At the rim of a multirotor's hub, each plug-in arm has to be gripped without play and let go again for transport, from above and with the hub closed. The arm is a 25 mm carbon tube, backed by a sleeve inside. Two flat 2 mm plates face each other 14.5 mm above and below its axis, and each has two 3.2 mm holes, 15.5 mm to either side of the axis. The part also holds the plates apart here. At full thrust the tube pushes up on it with 340 N. Along the arm there is room for 8 mm outward from the centres of these holes, but only 4.1 mm inward, where at the front arm two screw heads stand on the lower plate. Across the arm the plates are 46 mm wide. The craft works outdoors in spray. We need 1,600 a year.

The arm must come free while the plates stay joined, so one block does both jobs: a spacer 29 mm high and a slit ring. I mill it from 6061-T6, 38 mm wide and only 7 mm thick, since the plates back the 1.95 mm walls above and below the bore. The bore is 25.1 mm, an easy slide for the tube, with a 0.4 mm lead-in.

One side is solid and tapped M3 from both ends for the plates. The other has the 1 mm slit. A 20 mm screw through the upper plate passes the upper jaw freely and pulls on threads in the lower one. I put the slit 4 mm above the axis. That leaves 7 mm of thread for this screw and room below for the lower plate's own screw. At mid-height the same screw would catch only 3 mm.

The part in CadQuery (millimetres):

```python
"""Rim clamp."""

import math
import cadquery as cq

M3_HOLE = 3.2
LEAD_IN = 0.4
CLAMP_BORE = 25.1
CLAMP_W = 38
CLAMP_H = 29
CLAMP_T = 7
CLAMP_CORNER = 1.5
CLAMP_SCREW_Y = 15.5
SLIT = 1
RIM_SLIT_Z = 4
BLOCK_HOLE_L = 9.5  # M3 from both ends of the solid side
BLOCK_THREAD_L = 7.5


def tan(degrees):
    return math.tan(math.radians(degrees))


def drilled(d, depth, tap, tap_depth):
    """What a 118 degree drill takes away, and the tap after it."""
    return (
        cq.Workplane("XZ")
        .polyline([
            (0, 0),
            (tap / 2, 0),
            (tap / 2, tap_depth),
            (d / 2, tap_depth),
            (d / 2, depth),
            (0, depth + d / 2 / tan(59)),
        ])
        .close()
        .revolve(360, (0, 0), (0, 1))
    )


def slit_ring(height, slit_z):
    """For a 25 mm tube along x; the screw on the +y side draws it shut."""
    bore = cq.Workplane("YZ").circle(CLAMP_BORE / 2).extrude(CLAMP_T, both=True)
    slit = cq.Workplane("XY").box(CLAMP_T, CLAMP_W / 2, SLIT).translate((0, CLAMP_W / 2, slit_z))
    return (
        cq.Workplane("XY")
        .box(CLAMP_T, CLAMP_W, height)
        .edges("|X")
        .fillet(CLAMP_CORNER)
        .cut(bore)
        .edges(cq.selectors.RadiusNthSelector(-1))
        .chamfer(LEAD_IN)
        .cut(slit)
    )


# Tapped for a screw through the upper or the lower hub plate.
block_hole = drilled(2.5, BLOCK_HOLE_L, 3, BLOCK_THREAD_L).translate((0, -CLAMP_SCREW_Y, -CLAMP_H / 2))

screw = cq.Workplane("XY", origin=(0, CLAMP_SCREW_Y, RIM_SLIT_Z))

result = (
    slit_ring(CLAMP_H, RIM_SLIT_Z)
    .cut(block_hole)
    .cut(block_hole.mirror("XY"))
    .cut(screw.circle(M3_HOLE / 2).extrude(CLAMP_H))
    .cut(screw.circle(1.5).extrude(-CLAMP_H))
)
```
